- An equipment shelf in a drone is held along its rear edge; this part carries its front edge from a rail above. Four share the work, so 160 a year.
- Rail underside: 187 mm above the shelf's underside.
- Hole in the rail for a 4.2 mm tapping screw, 14 mm in front of the shelf's edge.
- Hole in the shelf for a 2.9 mm tapping screw, 9 mm behind that edge. Both screws go in from below.
- The shelf and its equipment put about 2 kg on the four. A hard landing makes that 25 N each.
- Dry, ventilated space; constant vibration.

The two screws are 23 mm apart fore and aft, and the shelf's edge lies between them. A strip with one lip forward at the top and one lip back at the bottom reaches both, and its upright passes 2 mm in front of the shelf.

Tension is trivial, so bending of the lips sets the section. With 25 N on a screw about 11.5 mm from the upright, a strip 14 mm wide and 0.91 mm thick sees about 150 MPa at the fold. 5052-H32 yields at about 190 and folds without cracking round the 1.5 mm inside radius.

The blank is laser-cut with a 4.5 mm hole for the rail and a 3.2 mm hole for the shelf, folded twice and anodised. The lips are 18 mm long, which leaves metal beyond each hole.

CAD program (FreeCAD, mm):

```python
"""Shelf hanger. It carries the front edge of the equipment shelf from the rail above.
Drawn where it sits in the drone: the front is -y, the shelf's edge is y = -385, its underside z = 213.09 and the rail's underside z = 400."""

import math

import FreeCAD as App
import Part
from FreeCAD import Vector

DECK_RAIL = (20, 20, 1.2)
DECK_Z = 420
BULKHEAD_T = 0.91
BULKHEAD_R = 1.5
SHELF_Z = 214
SHELF_Y = -385
HANGER_W = 14
HANGER_LIP = 18
CLEAR = {3: 3.4, 4: 4.5, 5: 5.5, 6: 6.6, 8: 9}


def outline(points, x):
    """A polygon of (y, z) points with square corners, at x; a third number rounds that corner."""
    corners = [Vector(x, p[0], p[1]) for p in points]
    edges = []
    last = corners[0]  # the first corner is sharp
    for i in range(1, len(points)):
        corner = corners[i]
        if len(points[i]) == 2:
            edges.append(Part.LineSegment(last, corner).toShape())
            last = corner
            continue
        radius = points[i][2]
        back = (corners[i - 1] - corner).normalize()
        ahead = (corners[(i + 1) % len(corners)] - corner).normalize()
        start = corner + back * radius
        middle = corner + (back + ahead) * (radius * (1 - math.sqrt(0.5)))
        end = corner + ahead * radius
        edges.append(Part.LineSegment(last, start).toShape())
        edges.append(Part.Arc(start, middle, end).toShape())
        last = end
    edges.append(Part.LineSegment(last, corners[0]).toShape())
    return Part.Face(Part.Wire(edges))


HANGER_Y = SHELF_Y - BULKHEAD_R - 0.5
HANGER_SCREW_YS = (HANGER_Y + HANGER_LIP - 7, HANGER_Y - HANGER_LIP + 6)  # into the shelf, and into a deck rail

t, r, top, low, y = BULKHEAD_T, BULKHEAD_R, DECK_Z - DECK_RAIL[1], SHELF_Z - BULKHEAD_T, HANGER_Y
section = outline([(y - t - HANGER_LIP, top), (y, top, r + t), (y, low, r), (y + HANGER_LIP, low), (y + HANGER_LIP, low - t),
                   (y - t, low - t, r + t), (y - t, top - t, r), (y - t - HANGER_LIP, top - t)], -HANGER_W / 2)
part = section.extrude(Vector(HANGER_W, 0, 0))
part = part.cut(Part.makeCylinder(3.2 / 2, t, Vector(0, HANGER_SCREW_YS[0], low - t)))
part = part.cut(Part.makeCylinder(CLEAR[4] / 2, t, Vector(0, HANGER_SCREW_YS[1], top - t)))

result = part
Part.show(result)
```
